In a robot arm's two-stage belt drive, this part carries the intermediate shaft and sets the output belt's tension. From that shaft's axis and the frame's pads (z 0), M4 threads lie at (−34, 12.5), (−35, −6) and (10.5, −27.5) mm, and the driven tool shaft at (−77, −28); two 608 bearings, 22 mm across and 7 mm thick, have their lower faces at z 1.5 and 34, and between them a pinion with 19.5 mm flanges fills z 10 to 33. The endless output belt, 20 mm wide, runs from there to the tool shaft at z 11.5 to 31.5 and pulls up to 287 N; the motor's belt pulls 102 N at z 41.5, on a wheel that hangs over the upper bearing with a 41 mm recess whose roof is at z 45. A fitter sets the tension with a spring balance, 1.5 mm each way. 4,000 a year.

An endless belt has to get onto a pinion that has a bearing on both sides. So I join the two bearing seats only by a post on the tool shaft's side, inside the belt's loop, and leave the rest open from z 9 to 33.5. The belt then slips on over the top.

Both outer rings slide into one 22 mm bore, cut in a single pass so that the seats line up. The lower bearing rests on a shoulder with a 19 mm opening, and a circlip groove above the upper one holds the shaft in. I mill the part from 6061-T6 flat bar, with the window sawn first.

The tower is 29 mm round and 44 mm high, and the post reaches 19.5 mm from the axis. That leaves 1 mm to the wheel's recess at the side and at the roof.

The 5.5 mm foot has three slots along the line to the tool shaft, each giving an M4 screw 1.5 mm each way. A 4 mm eye on the far side takes the balance.

The part in CadQuery (millimetres):

```python
"""Idler holder. Both bearings slide into one bore. Only a post inside the output belt's loop joins their seats, so the belt slips on over the top."""

import math
import cadquery as cq

LEAD_IN = 0.5


def polar(r, degrees):
    return r * math.cos(math.radians(degrees)), r * math.sin(math.radians(degrees))


IDLER_ANGLE = 20
BEARING_D = 22
BEARING_H = 7
BEARING_SHOULDER = 19
IDLER_SEATS = (0, 32.5)  # the bearings' lower faces, from the shaft's lower end
CLIP_D = 23
CLIP_GROOVE = 1.1
HOLDER_D, HOLDER_H, HOLDER_FOOT, HOLDER_EAR, HOLDER_FLOOR = 29, 44, 5.5, 12, 1.5
HOLDER_POST, HOLDER_WINDOW = (11.5, 16), (12, 9, 33.5)  # the post between the belt's runs: middle, width; the window's back, floor and roof
HOLDER_CLIP_Z = HOLDER_FLOOR + IDLER_SEATS[1] + BEARING_H + 0.2
HOLDER_EARS, HOLDER_EYE = [(-34, 12.5), (-35, -6), (10.5, -27.5)], polar(20, IDLER_ANGLE)  # a straight key reaches each ear between belts and plates
PULL_EYE_D = 4  # for the spring balance by which a belt is tensioned
SLOT_W, SLOT_L = 4.5, 7.5


def on_holder_ring(edge):
    """The corners in which an outline leaves the ring round the bearings."""
    c = edge.Center()
    return abs(math.hypot(c.x, c.y) - HOLDER_D / 2) < 0.01 and abs(c.y) > 0.01


def holder_foot():
    return (
        cq.Workplane("XY")
        .polyline([*HOLDER_EARS, HOLDER_EYE, (0, 0)])
        .close()
        .offset2D(HOLDER_EAR / 2)
        .extrude(HOLDER_FOOT)
        .union(cq.Workplane("XY").circle(HOLDER_D / 2).extrude(HOLDER_FOOT))
        .edges("|Z")
        .filter(on_holder_ring)
        .fillet(7)
    )


def holder_tower():
    """The bearings' ring and its post, which stands on +x until the tower is turned into place."""
    back, floor, roof = HOLDER_WINDOW
    post = cq.Workplane("XY").center(HOLDER_POST[0], 0).circle(HOLDER_POST[1] / 2).extrude(HOLDER_H)
    window = (
        cq.Workplane("XY")
        .box(HOLDER_D + back, 2 * HOLDER_D, roof - floor, centered=False)
        .translate((-HOLDER_D, -HOLDER_D, floor))
    )
    return (
        cq.Workplane("XY")
        .circle(HOLDER_D / 2)
        .extrude(HOLDER_H)
        .union(post)
        .edges("|Z")
        .filter(on_holder_ring)
        .fillet(7)
        .cut(window)
        .rotate((0, 0, 0), (0, 0, 1), IDLER_ANGLE + 180)
    )


def holder_bore():
    """The bearings' bore with a lead-in at its mouth, the clip's groove and the shoulder."""
    r = BEARING_D / 2
    return (
        cq.Workplane("XZ")
        .polyline([
            (0, 0),
            (BEARING_SHOULDER / 2, 0),
            (BEARING_SHOULDER / 2, HOLDER_FLOOR),
            (r, HOLDER_FLOOR),
            (r, HOLDER_CLIP_Z),
            (CLIP_D / 2, HOLDER_CLIP_Z),
            (CLIP_D / 2, HOLDER_CLIP_Z + CLIP_GROOVE),
            (r, HOLDER_CLIP_Z + CLIP_GROOVE),
            (r, HOLDER_H - LEAD_IN),
            (r + LEAD_IN, HOLDER_H),
            (0, HOLDER_H),
        ])
        .close()
        .revolve(360, (0, 0), (0, 1))
    )


slots = cq.Workplane("XY").pushPoints(HOLDER_EARS).slot2D(SLOT_L - 0.5, SLOT_W, IDLER_ANGLE).extrude(HOLDER_FOOT)
eye = cq.Workplane("XY").center(*HOLDER_EYE).circle(PULL_EYE_D / 2).extrude(HOLDER_FOOT)

result = holder_foot().union(holder_tower()).cut(holder_bore()).cut(slots).cut(eye)
```
